- Seals a removable blower plate to the ceiling of a humid chamber, and each opening from the next.
- Datum: the plate's front left corner. Plate 375 × 355 mm, corners 6 mm radius.
- Gap when screwed down: 5 mm, set by twelve round standoffs of 7 mm diameter, on bases 18 mm across and 0.8 mm thick. They stand 10 mm in from the edges, four to a side, evenly spaced.
- Ceiling openings (x, y, diameter): blower 100, 201, 156; sensors and fittings 145, 45, 30; 50, 45, 18; 90, 45, 18; 230, 45, 20; 320, 45, 30; 203, 130, 20; 315, 189, 20; 295, 320, 22.
- Heater opening: 58 × 158 mm at 260, 189, corners 3 mm.
- Pressure 200 Pa; wet air to 60 °C, hotter beside the heater.
- Lifted for service and reused. 400 a year.

A thin plate on twelve screws can't press a hard gasket evenly, so I choose soft foam, closed-cell to keep moisture out. It is 6.4 mm thick when free. The standoffs stop the plate at 5 mm, which squeezes it by 22%, or 34% over their bases, however hard the screws are driven. That is near the standoffs: farther in, the foam's own push, about 15 kPa at the full squeeze, bows the 4 mm plate and the 1 mm ceiling apart. The ceiling gives most: between the blower's and the heater's openings it spans 200 mm from one wall of the blower's scroll to the other, and even with its ends held fast it yields 1 mm to some 4 kPa. About 0.4 mm of the 1.4 mm squeeze is left there, or 6% at best. The foam follows them, and the air's 200 Pa adds only about 0.01 mm to the plate's bow, but whether so light a squeeze still seals each opening from the next is to be tested.

I cover the plate's whole face rather than only its rim. A rim seal would let air creep between the blower's opening and the sensors' openings. The ten openings repeat those in the ceiling, and the narrowest web between two of them is 16 mm.

The holes for the standoffs are 7.5 mm, so the foam drops over them and is located by them. All cuts go straight through, so one steel-rule die makes the piece in a stroke. The grade's life beside the heater is to be tested.

The model, in build123d:

```python
"""Plate gasket, at its free thickness. The origin is the cabinet's: the plate's front left corner is at x = -5, y = 310, and the ceiling's upper face at z = 1870."""

from build123d import *

UP = (0, 0, 1)
BACK = (0, 1, 0)
RIGHT = (1, 0, 0)
CUT = Mode.SUBTRACT
LINER_Z = (125, 1870)
FAN_AT = (95, 511)
FAN_D = 146
WELL_X = (-5, 370)
WELL_Y = (310, 665)
PLATE_T = 4
PLATE_GAP = 5
PLATE_RIM = 10
PLATE_GASKET = 6.4
PLATE_TOP = LINER_Z[1] + PLATE_GAP + PLATE_T
HEATER_AT, HEATER = (255, 499), (50, 150, 58)
TAPPED = {"CO2 sensor": (140, 355, 20), "Thermistor": (45, 355, 8), "Limit probe": (85, 355, 8), "Sample barb": (225, 355, 10), "Vent filter": (315, 355, 20),
          "Gas barb": (198, 440, 10), "Thermostat": (310, 499, 10), "Outlet gland": (290, 630, 12)}  # x, y, thread


def seats(out, points):
    """Places whose z axis points out of the work, as a screw's does."""
    return [Plane(p, x_dir=BACK if out[0] else RIGHT, z_dir=out).location for p in points]


PLATE_ROWS = [[a + PLATE_RIM + (b - a - 2 * PLATE_RIM) * k / 3 for k in range(4)] for a, b in (WELL_X, WELL_Y)]
PLATE_SCREWS = seats(UP, [(x, y, PLATE_TOP) for i, x in enumerate(PLATE_ROWS[0]) for k, y in enumerate(PLATE_ROWS[1]) if {i, k} & {0, 3}])


def holes(places, d, reach=10, within=Location()):
    with Locations(*[within.inverse() * p for p in places]):
        Cylinder(d / 2, 2 * reach, mode=CUT)


def strip(across, high, mode=Mode.ADD):
    with Locations((across[0], high[0])):
        Rectangle(across[1] - across[0], high[1] - high[0], align=Align.MIN, mode=mode)


def ceiling_openings():
    with BuildSketch() as s:
        with Locations(HEATER_AT):
            RectangleRounded(HEATER[0] + 8, HEATER[1] + 8, 3)
        for x, y, d in [(*FAN_AT, FAN_D), *TAPPED.values()]:
            with Locations((x, y)):
                Circle(d / 2 + 5)
    return s.sketch


with BuildPart() as p:
    with BuildSketch(Plane.XY.offset(LINER_Z[1])) as face:
        strip(WELL_X, WELL_Y)
        fillet(face.vertices(), 6)
        add(ceiling_openings(), mode=CUT)
    extrude(amount=PLATE_GASKET)
    holes(PLATE_SCREWS, 7.5)

result = p.part
```
